- Keeps the outer rings of two 6001 bearings apart in one housing.
- Housing bore: 28 mm, smooth. A fixed lip lies behind the rear bearing, and a circlip goes in front of the other.
- Datum: front face of the rear bearing. The front bearing starts 14.0 mm further on, set by a collar of 15 mm diameter on the shaft between the inner rings.
- Inner rings are 17.1 mm across and turn with the shaft.
- Each bearing is pressed on by its inner ring, the second with this piece already in place. No press force may pass through the balls.
- Radial bearing loads of 209 and 118 N go straight into the housing.
- Needed: 300 a year.

The trap is length. If the ring were longer than the shaft's 14.0 mm collar, the outer rings would meet it first and the press would load the balls. I make it 13.9 mm, so the inner rings reach the collar while 0.1 mm is still free outside. The price is that the ring itself can float by 0.1 mm.

The outside is 27.9 mm, which slides into the 28 mm bore. The 24 mm bore stays 3.4 mm clear of the turning inner rings all round and leaves a wall of 1.95 mm. The ring carries no radial load, so 6061-T6 is enough. It is turned from tube, faced to length and tumbled to take off burrs that would upset the bearing faces.

The model, in CadQuery:

```python
"""Bearing spacer."""

import cadquery as cq

BEARING_W = 8
FRONT_BEARING, REAR_BEARING = 10.5, -11.5
LIP_D = 24
COLLAR_FROM, SPACER_D, SPACER_PLAY = REAR_BEARING + BEARING_W, 27.9, 0.1
SPACER_L = FRONT_BEARING - COLLAR_FROM - SPACER_PLAY  # shorter than the shaft's collar, so that no press force passes through the balls
bore = LIP_D
outside = SPACER_D
length = SPACER_L

result = cq.Workplane("XY").circle(outside / 2).circle(bore / 2).extrude(length)
```
